A servo motor has to be fixed to the slimmer coupling housing of an electric cylinder. All sizes start from the motor's mounting face.
- Motor: 110 mm square, about 7 kg, overhung. Its 95 mm pilot stands out 5 mm. Four M8 screws on a 130 mm circle, on the diagonals, reach in 16.4 mm.
- The housing's face is 35 mm ahead. It is 75 mm square with a 63 mm bore.
- Four M8 socket screws on a 56.5 mm square hold the part to the housing. They are put in from the motor side before the motor is fitted.
- A 3 mm dowel stands 5 mm out of the housing, 35 mm from the axis at 15° above the horizontal, on the right as seen from the housing.
- The 19 mm shaft passes through to a 40 mm coupling hub that starts at the housing's face. Both registers must be concentric.
- Peak torque is 12 N m. Make 500 a year.

The motor's screws fall outside the housing, so the part is a full 110 mm square, milled from 6061 plate. It is 35 mm thick between the joints, and the plate must also hold the spigot.

The motor side has a 95 mm register, 6 mm deep, so the pilot does not bottom. The housing screws lie inside that circle. Their 14 mm counterbores go 16 mm deep, which puts the 8 mm heads 3 mm clear of the motor's pilot and leaves 19 mm of plate under them.

On the other side a 62.99 mm spigot, 3 mm long, enters the housing. The 56 mm through bore is finished in the same set-up as the motor register. After the plate is turned over, that bore is clocked to cut the spigot, which keeps the two concentric.

The motor's holes are drilled right through at 6.8 mm and tapped 20 mm deep, since they come out in the open beside the housing. The dowel hole is 3.15 mm, so it sets the angle and leaves centring to the spigot.

The model, in FreeCAD:

```python
"""Motor flange."""

import math

import FreeCAD as App
import Part
from FreeCAD import Vector

CHAMFER = 0.5
EDGE = 0.3
DRILL_POINT = 118
TAP_DRILL = {3: 2.5, 4: 3.3, 5: 4.2, 6: 5, 8: 6.8}
BORE = 63
FLANGE, FLANGE_R, FLANGE_L = 110, 5, 35
BOLT_SQUARE, BOLT = 56.5, 8  # the bolt square of ISO 15552, size 63
REGISTER_PLAY = 0.01  # the flange has a locating fit in the housing, which keeps the coupling's shafts in line
REGISTER = BORE - REGISTER_PLAY
DOWEL_R = 35
DOWEL_ANGLE = 15
DOWEL_HOLE, DOWEL_DEPTH, DOWEL_DRILL, DOWEL_DRILL_DEPTH = 3.03, 5.3, 2.8, 7  # a slip fit, shut in between two blind holes
CLOCKING_HOLE = 3.15  # goes on over a standing dowel, and leaves the centring to the register
PILOT, PILOT_DEPTH, MOTOR_CIRCLE = 95, 6, 130  # servo frame 110
FLANGE_BORE, FLANGE_SPIGOT_L, MOTOR_TAP_DEPTH = 56, 3, 20
TIE_HOLE = 9
TIE_CBORE = 14
TIE_SEAT = 16


def polar(radius, angle):
    return radius * math.cos(math.radians(angle)), radius * math.sin(math.radians(angle))


def square(side):
    return [(sx * side / 2, sy * side / 2) for sx, sy in ((1, 1), (-1, 1), (-1, -1), (1, -1))]


def on_circle(d, angles=(45, 135, 225, 315)):
    return [polar(d / 2, angle) for angle in angles]


CORNERS = square(BOLT_SQUARE)
DOWEL_AT = polar(DOWEL_R, DOWEL_ANGLE)
MOTOR_HOLES = on_circle(MOTOR_CIRCLE)


def point_length(d):
    return d / 2 / math.tan(math.radians(DRILL_POINT / 2))


def half_section(points):
    """A closed outline of (radius, z), to be revolved."""
    outline = [Vector(r, 0, z) for r, z in points]
    return Part.Face(Part.makePolygon(outline + outline[:1]))


def revolved(section):
    return section.revolve(Vector(0, 0, 0), Vector(0, 0, 1), 360)


def spigot(d, root, end):
    """(radius, z) of a spigot, from its end to its root."""
    return [(d / 2 - CHAMFER, end), (d / 2, end + math.copysign(CHAMFER, root - end)), (d / 2, root)]


def front_faces(points, z):
    return [App.Placement(Vector(x, y, z), App.Rotation()) for x, y in points]


def rear_faces(points, z):
    return [App.Placement(Vector(x, y, z), App.Rotation(Vector(1, 0, 0), 180)) for x, y in points]


def holes(mouths, *steps, sink=0, point=False):
    """Cutters for a hole of (diameter, depth) steps below each face; sink chamfers its mouth, point leaves the drill's cone."""
    wall, top = [(0, 0)], 0
    for d, depth in steps:
        wall += [(d / 2 + sink, 0), (d / 2, -sink)] if sink and not top else [(d / 2, -top)]
        wall.append((d / 2, -depth))
        top = depth
    wall.append((0, -top - point * point_length(steps[-1][0])))
    cutter = revolved(half_section(wall))
    return [cutter.transformed(mouth.toMatrix()) for mouth in mouths]


def dowel_hole(mouths, d=DOWEL_HOLE):
    return holes(mouths, (d, DOWEL_DEPTH), (DOWEL_DRILL, DOWEL_DRILL_DEPTH), sink=EDGE, point=True)


FLANGE_SPIGOT = spigot(REGISTER, FLANGE_L, FLANGE_L + FLANGE_SPIGOT_L)
FLANGE_PILOT = [(PILOT / 2 + CHAMFER, 0), (PILOT / 2, CHAMFER), (PILOT / 2, PILOT_DEPTH),
                (FLANGE_BORE / 2 + CHAMFER, PILOT_DEPTH), (FLANGE_BORE / 2, PILOT_DEPTH + CHAMFER)]
FLANGE_MOUTH = [(FLANGE_BORE / 2 + CHAMFER, FLANGE_L + FLANGE_SPIGOT_L), (FLANGE_BORE / 2, FLANGE_L + FLANGE_SPIGOT_L - CHAMFER)]


def to_axis(*walls):
    """The half section between the axis and a wall; a second wall is given from its own, opposite end."""
    wall = walls[0] + (walls[1][::-1] if len(walls) > 1 else [])
    return half_section([(0, wall[0][1]), *wall, (0, wall[-1][1])])


flange = Part.makeBox(FLANGE, FLANGE, FLANGE_L, Vector(-FLANGE / 2, -FLANGE / 2, 0))
flange = flange.makeFillet(FLANGE_R, [e for e in flange.Edges if e.BoundBox.ZLength > FLANGE_L / 2])
flange = flange.makeChamfer(CHAMFER, [e for e in flange.Edges if e.BoundBox.ZLength < 0.01])
flange = flange.fuse(revolved(to_axis(FLANGE_SPIGOT))).removeSplitter()
flange = flange.cut(revolved(to_axis(FLANGE_PILOT, FLANGE_MOUTH)))
flange = flange.cut(holes(rear_faces(CORNERS, 0), (TIE_CBORE, TIE_SEAT), (TIE_HOLE, FLANGE_L)))
flange = flange.cut(holes(rear_faces(MOTOR_HOLES, 0), (BOLT, MOTOR_TAP_DEPTH), sink=EDGE))
flange = flange.cut(holes(front_faces(MOTOR_HOLES, FLANGE_L), (TAP_DRILL[BOLT], FLANGE_L), sink=CHAMFER))
flange = flange.cut(dowel_hole(front_faces([DOWEL_AT], FLANGE_L), CLOCKING_HOLE))

result = flange
Part.show(result)
```
